Twelve coils are wound directly on the teeth of a servo motor's stator. At each end of the stack this part keeps the wire off the steel and in its place. 3,000 a year, the same part at both ends.

Heights are from the stack's end face, radii from the axis.

- Teeth: 11 wide, from radius 37.5 to 55.5, with slot mouths of 3.5. Slot liners stand 4 out of the stack.
- Stack: four holes of 3 on a 120 circle, on the diagonals.
- Wire: 0.8 mm, 88 turns to a coil, wound under tension.
- Rotor: 71.4 across, turning inside.
- Housing: 126 bore.
- At one end a ring-shaped board, 115 outside and 75 inside, lies at height 14. It has four notches, 5.4 wide, on the diagonals, their floors at radius 55.6.

The winding runs at up to 155 °C on a 790 V bus, and is potted in epoxy afterwards.

Wire tension, 155 °C and a 790 V bus call for a stiff insulating plastic. PPS with 40 % glass moulds in thin walls. At 155 °C it has lost over half its strength, but the wire is wound on it cold, and the epoxy then holds both. The mould parts at the top of the base. The twelve-sided wall, horns, tabs and pockets have 1° of draft, and so have the crowns' sides and the base's edges, which would drag in the mould if they were straight. The crowns narrow upward, by 0.03 mm a side at 4 mm. The base narrows toward the stack, by 0.04 mm at each edge, and the liners cover the steel there. If it narrowed upward instead, the wall and horns would overhang its edges by as much, and catch in the mould.

A 2.5 mm base repeats the stator's slots. On each tooth a crown rises to 5.5 mm with 1.5 mm radii, so the wire bends gently and passes over the liners' 4 mm. Pockets 3 mm deep under the crowns keep the plastic from getting thick and sinking.

Horns 9.5 mm high hold the wire out of the rotor's bore. Behind the coils a twelve-sided wall stops the wire and carries the board at 14 mm, and four tabs on it fit the board's notches.

Four tapered pegs, 2.8 mm at the root, locate the part on the stack. The bore is 72.4 mm and the outside 125 mm, clear of rotor and housing.

The part in CadQuery (millimetres):

```python
"""End insulator."""

import math
import cadquery as cq

STATOR_BORE = 72
SLOTS = 12
HALF_SLOT = 180 / SLOTS
TOOTH_W, TOOTH_FROM, TOOTH_TO = 11, 37.5, 55.5
SLOT_MOUTH, SLOT_R = 3.5, 0.8
LINER_OVER = 4
CAP_D, CAP_T, CAP_H, CAP_WALL = 125, 2.5, 14, 1.6  # end insulator
CROWN_R = 1.5  # the wire is wound over this radius
CROWN_H = LINER_OVER + CROWN_R
CORING_L, CORING_W, CORING_DEPTH = 14, 6, 3  # under each crown
HORN_W, HORN_T, HORN_H = 15, 1.2, 9.5
TAB_W, TAB_H = 5, 2.5
PEG_PCD = 120
PEG_D = 2.8
PEG_H = 3
WOUND_BORE = 72.4
DRAFT = math.tan(math.radians(1))


def polar(r, angle):
    return r * math.cos(math.radians(angle)), r * math.sin(math.radians(angle))


def turn(point, angle):
    """A point turned about the origin."""
    c, s = polar(1, angle)
    return point[0] * c - point[1] * s, point[0] * s + point[1] * c


def slot_wall(lip, inset=0):
    """A slot that lies along x, from the lip under one tooth tip round to the other."""
    near, far, side = TOOTH_FROM + inset, TOOTH_TO - inset, TOOTH_W / 2 + inset
    half = [turn(p, -HALF_SLOT) for p in ((near, TOOTH_W / 2 + lip), (near, side), (far, side))]
    return [*half, (far / polar(1, HALF_SLOT)[0], 0), *[(x, -y) for x, y in half[::-1]]]


def slot_corners(inset=0):
    cos, sin = polar(1, HALF_SLOT)
    mouth = SLOT_MOUTH / 2 - inset
    tip = ((TOOTH_FROM + inset) * sin - mouth) / cos - TOOTH_W / 2
    return [(STATOR_BORE / 2 - 2, -mouth), *slot_wall(tip, inset), (STATOR_BORE / 2 - 2, mouth)]


def slot_outline(z, inset=0):
    """The slot's wire at height z, with every corner behind the mouth rounded."""
    wire = cq.Wire.makePolygon([cq.Vector(x, y, z) for x, y in slot_corners(inset)], close=True)
    corners = [v for v in wire.Vertices() if abs(v.Y) > SLOT_MOUTH or v.X > TOOTH_TO]
    return wire.fillet2D(SLOT_R - inset, corners)


def over_corners(apothem):
    """The diameter over the corners of the wall's polygon."""
    return 2 * apothem / polar(1, HALF_SLOT)[0]


def around(shape, start=0):
    """A copy of the shape for each slot or tooth."""
    return cq.Workplane("XY").polarArray(0, start, 360, SLOTS).eachpoint(lambda loc: shape.moved(loc))


# The mould parts at the base's top: from there the base narrows toward the stack, and the crowns narrow upward
base_edge = CAP_T * DRAFT
base = [(WOUND_BORE / 2 + base_edge, 0), (CAP_D / 2 - base_edge, 0), (CAP_D / 2, CAP_T), (WOUND_BORE / 2, CAP_T)]
slot = cq.Solid.makeLoft([slot_outline(0, -base_edge), slot_outline(CAP_T)], True)

crown_top = TOOTH_W / 2 - (CROWN_H - CAP_T) * DRAFT
crown = [(-TOOTH_W / 2, CAP_T), (TOOTH_W / 2, CAP_T), (crown_top, CROWN_H), (-crown_top, CROWN_H)]
ridge = (
    cq.Workplane("YZ", origin=(TOOTH_FROM - HORN_T / 2, 0, 0))
    .polyline(crown)
    .close()
    .extrude(TOOTH_TO - TOOTH_FROM + HORN_T)
    .edges("|X and >Z")
    .fillet(CROWN_R)
)

# the wall behind the coils, which carries the board
wall_h = CAP_H - CAP_T
wall_inside = (
    cq.Workplane("XY", origin=(0, 0, CAP_T))
    .polygon(SLOTS, over_corners(TOOTH_TO))
    .workplane(offset=wall_h)
    .polygon(SLOTS, over_corners(TOOTH_TO + wall_h * DRAFT))
    .loft(ruled=True)
)
wall = (
    cq.Workplane("XY", origin=(0, 0, CAP_T))
    .polygon(SLOTS, over_corners(TOOTH_TO + CAP_WALL))
    .extrude(wall_h, taper=1)
    .cut(wall_inside)
)

# horns keep the wire out of the bore
horns = (
    cq.Workplane("XY", origin=(0, 0, CAP_T))
    .polarArray(TOOTH_FROM - HORN_T / 2, HALF_SLOT, 360, SLOTS)
    .rect(HORN_T, HORN_W)
    .extrude(HORN_H - CAP_T, taper=1)
)

coring = (
    cq.Workplane("XY", origin=((TOOTH_FROM + TOOTH_TO) / 2, 0, 0))
    .placeSketch(cq.Sketch().rect(CORING_L, CORING_W).vertices().fillet(1))
    .extrude(CORING_DEPTH, taper=1)
)

# tabs locate the board
tabs = (
    cq.Workplane("XY", origin=(0, 0, CAP_H))
    .polarArray(TOOTH_TO + CAP_WALL / 2, 45, 360, 4)
    .rect(HORN_T, TAB_W)
    .extrude(TAB_H, taper=1)
)

peg = cq.Solid.makeCone(PEG_D / 2, PEG_D / 2 - 0.2, PEG_H, cq.Vector(0, 0, 0), cq.Vector(0, 0, -1))
pegs = cq.Workplane("XY").polarArray(PEG_PCD / 2, 45, 360, 4).eachpoint(lambda loc: peg.moved(loc))

result = (
    cq.Workplane("XZ")
    .polyline(base)
    .close()
    .revolve(360, (0, 0, 0), (0, 1, 0))
    .cut(around(slot))
    .union(wall)
    .union(horns)
    .union(around(ridge.val(), HALF_SLOT))  # a rounded crown on each tooth, from its horn to the wall
    .cut(around(coring.val(), HALF_SLOT))
    .union(tabs)
    .union(pegs)
)
```
